The nose camera of a small drone sits in a split barrel that the user tilts by hand. This is the front half, with the lens opening. Datum: tilt axis and centre plane, camera level; mm.

- The halves meet in the upright plane through the axis and are cemented. Two tongues of the rear half enter this one, their outer faces at ±10.28.
- Camera: 8 x 8 body with 2.3 corner radii, 3.4 deep; lens 7 diameter, 1.8 long, 120° view. Its centre is 2 above the axis. A post on the rear half presses it forward.
- Cradle: cheeks 23.4 apart, trough radius 6.3. Slots 3.16 wide carry the pivots, with 14.85 to the walls beyond.
- Rubber rings on the pivots bear on the barrel's ends, which should lie at ±11.5.
- Two fixed ribs, 8.2 above the axis at ±6, stop it at level.
- The lens should not touch a flat surface that it meets. 200,000 a year.

A 120° lens has to look out from the very front, while the pivots stay close behind it. The part is therefore a half barrel of 6 mm radius with a rounded boss, 14 x 10.4 mm, that stands out to 9.6 mm from the axis.

Inside the boss the camera's body rests on a shoulder at 7.7 mm. The lens then ends at 9.5 mm, 0.1 mm behind the boss's rim, so a flat surface meets the rim first. The face inside the rim is sunk by 0.3 mm. The pocket is 8.1 mm square and the lens hole 7.15 mm.

Half of each 3 mm trunnion is moulded on, out to 14.3 mm; the other half comes with the rear. Above the axis the barrel runs up to a flat top at 8.2 mm, which meets the ribs at level. ABS suits both cement and moulding, and with the split through the axis everything draws along the lens.

CAD program (FreeCAD, mm):

```python
"""Camera front."""

import math
import FreeCAD as App
import Part
from FreeCAD import Vector

WALL = 1.0
BARREL_WALL = 1.15
DRAFT = 0.6
SIDES = (1, -1)
BARREL_R, BARREL_HALF, BARREL_TOP = 6, 11.5, 8.2
LENS_Z, LENS_BOSS, LENS_OUT = 2, (14, 10.4, 3.8), 9.6
TRUNNION_D = 3
TRUNNION_END = 14.3
CAMERA_W = 8
LENS_D = 7


def tan(angle):
    return math.tan(math.radians(angle))


def polar(radius, angle, x=0, y=0):
    return x + radius * math.cos(math.radians(angle)), y + radius * math.sin(math.radians(angle))


def outline(size, z, out, inset=0):
    """The wire of a rectangle (width, height, corner radius) about height z, out in front of the axis, its sides moved in by inset."""
    width, height, radius = size
    a, b = width / 2 - inset, height / 2 - inset
    if not radius:
        return Part.makePolygon([Vector(x, -out, z + h) for x, h in ((-a, -b), (a, -b), (a, b), (-a, b), (-a, -b))])
    r = radius - inset
    turns = []
    for x, h, start in ((r - a, r - b, 180), (a - r, r - b, 270), (a - r, b - r, 0), (r - a, b - r, 90)):
        points = [polar(r, start + angle, x, z + h) for angle in (0, 45, 90)]
        turns.append([Vector(px, -out, pz) for px, pz in points])
    edges = []
    for turn, following in zip(turns, turns[1:] + turns[:1]):
        edges.append(Part.Arc(*turn).toShape())
        if (following[0] - turn[-1]).Length > 1e-6:
            edges.append(Part.LineSegment(turn[-1], following[0]).toShape())
    return Part.Wire(edges)


def prism(size, z, root, tip, draft=DRAFT, inset=0):
    """An outline drawn forward from root to tip, narrowing by the draft."""
    return Part.makeLoft([outline(size, z, root, inset), outline(size, z, tip, inset + abs(tip - root) * tan(draft))], True, True)


def rib(size, z, root, tip, draft=DRAFT):
    """A block that has the given sizes at its tip and grows toward its root."""
    return prism(size, z, root, tip, draft, -abs(tip - root) * tan(draft))


def barrel_half(depth=0):
    """The front of the barrel, about its own axis, depth inside its skin."""
    r, top = BARREL_R - depth, BARREL_TOP - depth
    start, middle, end, corner, crown = [
        Vector(-BARREL_HALF, y, z) for y, z in ((0, -r), polar(r, -135), (-r, 0), (-r, top - 0.06), (0, top))
    ]
    profile = Part.Wire([
        Part.Arc(start, middle, end).toShape(),
        Part.LineSegment(end, corner).toShape(),
        Part.LineSegment(corner, crown).toShape(),
        Part.LineSegment(crown, start).toShape(),
    ])
    half = Part.Face(profile).extrude(Vector(2 * BARREL_HALF, 0, 0))
    return half.common(prism((2 * (BARREL_HALF - depth), 20, 0), 0, 0, 8))


def lens_boss(depth=0):
    return prism(LENS_BOSS, LENS_Z, 3.6 - 2 * depth, LENS_OUT - 1.3 * depth, 1, depth)


def half_trunnions():
    front_side = Part.makeBox(40, 3, 6, Vector(-20, -3, -3))
    pins = [Part.makeCylinder(TRUNNION_D / 2, TRUNNION_END - BARREL_HALF + 0.5, Vector(s * (BARREL_HALF - 0.5), 0, 0), Vector(s, 0, 0)) for s in SIDES]
    return [pin.common(front_side) for pin in pins]


seat = LENS_OUT - 1.3 * WALL
front = barrel_half().multiFuse([lens_boss(), *half_trunnions()]).removeSplitter()
front = front.cut(barrel_half(BARREL_WALL)).cut(lens_boss(WALL))

# The camera's square body bears on a shoulder in the boss
shoulder = Part.Face(outline((LENS_BOSS[0] - 1.2, LENS_BOSS[1] - 1.2, 3.2), LENS_Z, seat + 0.1)).extrude(Vector(0, 1.5, 0))
front = front.fuse(shoulder).removeSplitter()
front = front.cut(rib((CAMERA_W + 0.1, CAMERA_W + 0.1, 2.2), LENS_Z, 3, seat - 0.6, 1))

recess = Part.Face(outline((LENS_BOSS[0] - 2.8, LENS_BOSS[1] - 1.6, LENS_BOSS[2] - 0.2), LENS_Z, LENS_OUT)).extrude(Vector(0, 0.3, 0))
front = front.cut(recess)
front = front.cut(Part.makeCylinder((LENS_D + 0.15) / 2, LENS_OUT - 1, Vector(0, -2, LENS_Z), Vector(0, -1, 0)))

result = front.removeSplitter()
Part.show(result)
```
